At the root of each finger of an air-driven glove, a soft tube of 5 mm bore and 8 mm outside has to feed the first bellows, inside a plastic frame. From the frame's centre along the air axis, its two end walls run from 6.5 to 8.5 mm, each with a 9.9 mm seat open to one side. The tube comes in through the rear seat. The bellows' neck comes through the front one and ends 0.8 mm from the centre; its bore is 9 mm, with a hollow bead just behind the wall. The frame's roof is 6.5 mm above the axis and its floor 7.5 mm below, with rivet heads 1 mm high. Pressure reaches 100 kPa, and people will tug at the tube. The joint must stay tight and not twist; 100,000 a year.

Two soft ends of different bore meet here, and the tug on the tube must go into the frame, not into the bellows. One ABS moulding does it, parted along its axis with a core pin from each end.

Toward the tube is a 5.3 mm barb with a 6 mm crest and a 3 mm bore. Toward the bellows, a 9.8 mm shank stretches the neck by 9 % and seals. A 10.5 mm crest fills the neck's bead, and a 9.1 mm tip backs the neck inside the frame's wall.

Pressure on the 9.8 mm shank pushes backward with up to 0.1 x 75 = 7.5 N. A yoke takes that and any tug: two arms, 7 mm wide and 1.2 mm thick, pass the tube with 9.4 mm between them and stop 0.1 mm short of the rear wall. The yoke is 11.8 mm high, so its corners lie 6.8 mm from the axis and catch the roof at 6.5 mm before it can turn far.

CAD program (CadQuery, mm):

```python
"""Inlet nipple. Joins the first neck and the digit's tube. Its yoke bears on the root clip's rear wall against pressure and tugs, and the clip's roof keeps it from turning"""

import cadquery as cq

NECK_BORE = 9
NECK_L = 7.7
BEAD_L = 1.4
FLANGE_D = 10.4
CLIP_L = 17
CLIP_WALL = 2
BARB_D, BARB_CREST, BARB_L, AIR_BORE = 5.3, 6, 6, 3  # for tube of 5 mm bore
SPIGOT_D, SPIGOT_CREST, SPIGOT_TIP, SPIGOT_BORE = 9.8, 10.5, 9.1, 6.4
YOKE_H, YOKE_W, YOKE_T, YOKE_PLAY = 11.8, 7, 1.2, 0.1  # the inlet nipple's stop
FLANGE_L = CLIP_L - 2 * NECK_L
DRAFT = 1


def barb(start, length=BARB_L):
    """Outline of a hose barb for a 5 mm bore, from its shoulder to its tip."""
    return [(start, BARB_D / 2), (start + length - 2.5, BARB_D / 2), (start + length - 2.5, BARB_CREST / 2), (start + length, BARB_D / 2 - 0.3)]


def spigot(start):
    """Outline of the spigot for a bellows' neck; its crest catches in the neck's bead, and its tip in the clip's seat."""
    crest = start + NECK_L - CLIP_WALL - BEAD_L
    return [(start, SPIGOT_D / 2), (crest, SPIGOT_D / 2), (crest, SPIGOT_CREST / 2), (crest + BEAD_L, SPIGOT_TIP / 2), (start + NECK_L - 0.5, SPIGOT_TIP / 2), (start + NECK_L, NECK_BORE / 2 - 0.4)]


flange, rear = (FLANGE_L / 2, FLANGE_D / 2), CLIP_WALL + YOKE_PLAY - CLIP_L / 2
tube_end = [(-a, r) for a, r in reversed([flange, *barb(FLANGE_L / 2), (FLANGE_L / 2 + BARB_L, AIR_BORE / 2)])]
body = (
    cq.Workplane("XY")
    .polyline([*tube_end, flange, *spigot(FLANGE_L / 2), (CLIP_L / 2, SPIGOT_BORE / 2), (FLANGE_L / 2, SPIGOT_BORE / 2 - 0.1), (FLANGE_L / 2, AIR_BORE / 2)])
    .close()
    .revolve(360, (0, 0, 0), (1, 0, 0))
)

front, top = (FLANGE_L - 0.1) / 2, YOKE_H / 2
yoke = (
    cq.Workplane("XZ")
    .polyline([
        (rear, -top), (front, -top), (front, top), (rear, top),
        (rear, top - YOKE_T), (-front, top - YOKE_T), (-front, YOKE_T - top), (rear, YOKE_T - top),
    ])
    .close()
    .extrude(YOKE_W / 2, both=True, taper=DRAFT * 0.6)
)
bore = cq.Workplane("YZ").circle(AIR_BORE / 2).extrude(FLANGE_L / 2, both=True)

result = body.union(yoke).cut(bore)
```
